A 6 mm piston rod leaves an air cylinder through this cap, which holds the rod's bearing and seal. 20,000 a year. Depths are from the outer face, radii from the rod's axis.
- Seal: needs a space 10 mm wide from 0.7 to 2.8 mm deep, backed on the outside; its wiper, 8.2 mm wide at the root, reaches the outer face
- Bronze bush, 12.03 mm outside, 6 mm long, from 2.8 mm; takes 500 N outward and 28 N sideways
- Piston, 11.6 mm wide, comes to 12.1 mm in a hard stop; the buffer on its face, 10.8 mm wide and 4 mm thick, meets the bush
- Barrel: face at 12 mm, 16 mm counterbore to 15.2 mm, sealed by a 14 x 1 mm O-ring
- Four M7 screws on an 18 mm square, heads 9 x 5.5 mm, seated at 5.7 mm
- M5 port at 8 mm, on a face at radius 15.2 mm
- Other three sides: switch slots, floor at 9.5 mm, 6.6 mm wide, 5.6 mm from 13.2 mm
- Proof 15 bar

Rod, bush and barrel have to share one axis. So the spigot, bush seat and seal gland are turned in one chucking, on a slice of extruded 6061-T6 profile that already has the slots. Pockets and port are milled.

Everything goes in from the spigot's side. The bore steps down from a 12.4 mm well to the 12 mm bush seat, the 10 mm gland and an 8.4 mm mouth. The 0.7 mm lip left at the mouth backs the seal. At 15 bar the seal pushes on it with about 76 N, or 3.5 MPa in shear. The bush closes the gland, so no retaining ring is needed, but the bush must come out to change the seal.

The seat grips about 5 mm of the bush, whose end stands free in the well. A 1.5 mm drilling brings air from the port into the well's wall there. The screw pockets are open at the corners, as a closed one would keep only 0.2 mm of wall.

The model, in FreeCAD:

```python
"""Front cap. One stepped bore; from the outside in: lip, seal gland, bush seat, well."""

import math
import FreeCAD as App
import Part
from FreeCAD import Vector

CAP_L = 12
CAP_W = 28.4
PITCH = 18  # mounting square at both ends
LAND_H, LAND_W, LAND_FOOT, LAND_R = 1, 8.4, 10, 0.6  # raised land on the port side; its height is that on the caps
PORT_FACE = CAP_W / 2 + LAND_H  # level along caps and barrel, so that a fitting's hexagon swings clear
SLOT_W, SLOT_MOUTH, SLOT_FLOOR = 6.6, 5.6, 9.5  # slots for size 8 proximity switches; floor measured from the axis
LIP_ROOT, LIP_EDGE, SLOT_R = 12.8, 13.2, 0.3
SLOT_ANGLES = (-90, 0, 90)
REGISTER_D, REGISTER_L = 16, 3.2  # 16 H8 counterbore at each end, for a cap's spigot
POCKET_D, POCKET_DEPTH, FINGER_R, CAP_BREAK = 10, 5.7, 0.3, 0.25
SCREW_HOLE, SCREW_HOLE_BREAK = 7.4, 0.1  # ISO 273 fine, for M7; a small break leaves the head its seat
SPIGOT_D, SPIGOT_L, SPIGOT_BREAK = REGISTER_D - 0.05, REGISTER_L - 0.1, 0.1  # centres the cap on the bore
SPIGOT_END = CAP_L + SPIGOT_L
GROOVE_D, GROOVE_W, GROOVE_LEAD = 14.5, 1.4, 0.25  # a step at the spigot's tip, closed by the barrel; squeezes the O-ring by 23%
PILOT_L = REGISTER_L - GROOVE_W
WELL_D, HOLE_BREAK = 12.4, 0.2  # takes the buffer and the end of the piston; the air comes in through its wall
PORT_AT, PORT_THREAD, PORT_CORE = 8, 5, 4.2  # M5 air port
PORT_TAPPED, PORT_DEPTH = 5.5, 7.5  # thread and core hole
DUCT_D, DUCT_AT, DUCT_END = 1.5, PORT_AT + 1.25, WELL_D / 2 - 0.5  # cross drilling, set inward to pass the bush
MOUTH_D, MOUTH_L, MOUTH_BREAK = 8.4, 0.7, 0.3  # lip that backs the rod seal's heel
GLAND_D, GLAND_W, GLAND_BREAK = 10, 2.1, 0.15
BUSH_AT = MOUTH_L + GLAND_W
BUSH_SEAT_D, BUSH_SEAT_L, BUSH_SEAT_LEAD = 12, 5.2, 0.4  # 12 H7
CORNERS = [(x * PITCH / 2, y * PITCH / 2) for x, y in ((1, 1), (-1, 1), (-1, -1), (1, -1))]
X_AXIS, Z_AXIS = Vector(1, 0, 0), Vector(0, 0, 1)


def rounded_face(corners):
    """Face inside a closed outline, given as (point, corner radius) pairs."""
    arcs = []
    for i, (point, radius) in enumerate(corners):
        back = (corners[i - 1][0] - point).normalize()
        ahead = (corners[(i + 1) % len(corners)][0] - point).normalize()
        half_angle = back.getAngle(ahead) / 2
        reach = radius / math.tan(half_angle)
        middle = point + (back + ahead).normalize() * (radius / math.sin(half_angle) - radius)
        arcs.append((point + back * reach, middle, point + ahead * reach))
    edges = []
    for i, arc in enumerate(arcs):
        edges.append(Part.Arc(*arc).toShape())
        edges.append(Part.LineSegment(arc[2], arcs[(i + 1) % len(arcs)][0]).toShape())
    return Part.Face(Part.Wire(edges))


def turned(points):
    """Solid of revolution about Z from (radius, z) points."""
    profile = [Vector(r, 0, z) for r, z in points]
    return Part.Face(Part.makePolygon(profile + profile[:1])).revolve(Vector(0, 0, 0), Z_AXIS, 360)


def extrusion(width):
    """Rounded square with the port land on -x and a switch slot in each other face."""
    half = width / 2
    side = [(SLOT_FLOOR, SLOT_W / 2), (LIP_ROOT, SLOT_W / 2), (LIP_EDGE, SLOT_MOUTH / 2), (half, SLOT_MOUTH / 2)]
    slot = [(x, -y) for x, y in side[::-1]] + side
    corners = []
    for angle in SLOT_ANGLES:
        turn = App.Rotation(Z_AXIS, angle)
        corners += [(turn.multVec(Vector(x, y, 0)), SLOT_R) for x, y in slot]
        corners.append((turn.multVec(Vector(half, half, 0)), half - PITCH / 2))
    land = [(-half, LAND_FOOT / 2), (-PORT_FACE, LAND_W / 2), (-PORT_FACE, -LAND_W / 2), (-half, -LAND_FOOT / 2)]
    corners += [(Vector(x, y, 0), LAND_R) for x, y in land]
    corners.append((Vector(-half, -half, 0), half - PITCH / 2))
    return rounded_face(corners)


def cap_face():
    """The cap's outer end between the four head pockets, which run out through the corners."""
    face = extrusion(CAP_W).extrude(Vector(0, 0, POCKET_DEPTH))
    r, near = POCKET_D / 2, PITCH / math.sqrt(2)
    far = near + POCKET_D
    end = Part.Arc(Vector(near, r, 0), Vector(near - r, 0, 0), Vector(near, -r, 0)).toShape()
    sides = Part.makePolygon([Vector(near, -r, 0), Vector(far, -r, 0), Vector(far, r, 0), Vector(near, r, 0)])
    pocket = Part.Face(Part.Wire([end] + sides.Edges)).extrude(Vector(0, 0, POCKET_DEPTH))
    for angle in (45, 135, 225, 315):
        face = face.cut(pocket.rotated(Vector(0, 0, 0), Z_AXIS, angle))

    # where the pocket walls meet the cap's sides
    tip = CAP_W / 2 - POCKET_D / math.sqrt(2)
    tips = []
    for e in face.Edges:
        x, y = abs(e.CenterOfMass.x), abs(e.CenterOfMass.y)
        if abs(max(x, y) - CAP_W / 2) < 1e-4 and abs(min(x, y) - tip) < 1e-4:
            tips.append(e)
    face = face.makeFillet(FINGER_R, tips)
    return face.makeChamfer(CAP_BREAK, [e for e in face.Edges if abs(e.CenterOfMass.z) < 1e-5])


def cap_blank():
    """What both caps share: head pockets, screw holes, spigot with its O-ring step, and the air port."""
    body = extrusion(CAP_W).extrude(Vector(0, 0, CAP_L - POCKET_DEPTH))
    body.translate(Vector(0, 0, POCKET_DEPTH))
    spigot = turned([
        (0, CAP_L),
        (SPIGOT_D / 2, CAP_L),
        (SPIGOT_D / 2, CAP_L + PILOT_L - SPIGOT_BREAK),
        (SPIGOT_D / 2 - SPIGOT_BREAK, CAP_L + PILOT_L),
        (GROOVE_D / 2, CAP_L + PILOT_L),
        (GROOVE_D / 2, SPIGOT_END - GROOVE_LEAD),
        (GROOVE_D / 2 - GROOVE_LEAD, SPIGOT_END),
        (0, SPIGOT_END),
    ])
    blank = cap_face().fuse(body).removeSplitter()
    blank = blank.fuse(spigot).removeSplitter()

    screw_hole = turned([
        (0, POCKET_DEPTH),
        (SCREW_HOLE / 2 + SCREW_HOLE_BREAK, POCKET_DEPTH),
        (SCREW_HOLE / 2, POCKET_DEPTH + SCREW_HOLE_BREAK),
        (SCREW_HOLE / 2, CAP_L),
        (0, CAP_L),
    ])
    for x, y in CORNERS:
        blank = blank.cut(screw_hole.translated(Vector(x, y, 0)))

    port = turned([
        (0, 0),
        (PORT_THREAD / 2 + CAP_BREAK, 0),
        (PORT_THREAD / 2, CAP_BREAK),
        (PORT_THREAD / 2, PORT_TAPPED),
        (PORT_CORE / 2, PORT_TAPPED),
        (PORT_CORE / 2, PORT_DEPTH),
        (0, PORT_DEPTH),
    ])
    port.Placement = App.Placement(Vector(-PORT_FACE, 0, PORT_AT), App.Rotation(Z_AXIS, X_AXIS))
    duct = Part.makeCylinder(DUCT_D / 2, PORT_FACE - DUCT_END, Vector(-PORT_FACE, 0, DUCT_AT), X_AXIS)
    return blank.cut(port).cut(duct)


seat_end = BUSH_AT + BUSH_SEAT_L
bore = turned([
    (0, 0),
    (MOUTH_D / 2 + MOUTH_BREAK, 0),
    (MOUTH_D / 2, MOUTH_BREAK),
    (MOUTH_D / 2, MOUTH_L),
    (GLAND_D / 2, MOUTH_L),
    (GLAND_D / 2, BUSH_AT - GLAND_BREAK),
    (GLAND_D / 2 + GLAND_BREAK, BUSH_AT),
    (BUSH_SEAT_D / 2, BUSH_AT),
    (BUSH_SEAT_D / 2, seat_end),
    (WELL_D / 2, seat_end + BUSH_SEAT_LEAD),
    (WELL_D / 2, SPIGOT_END - HOLE_BREAK),
    (WELL_D / 2 + HOLE_BREAK, SPIGOT_END),
    (0, SPIGOT_END),
])

result = cap_blank().cut(bore)
Part.show(result)
```
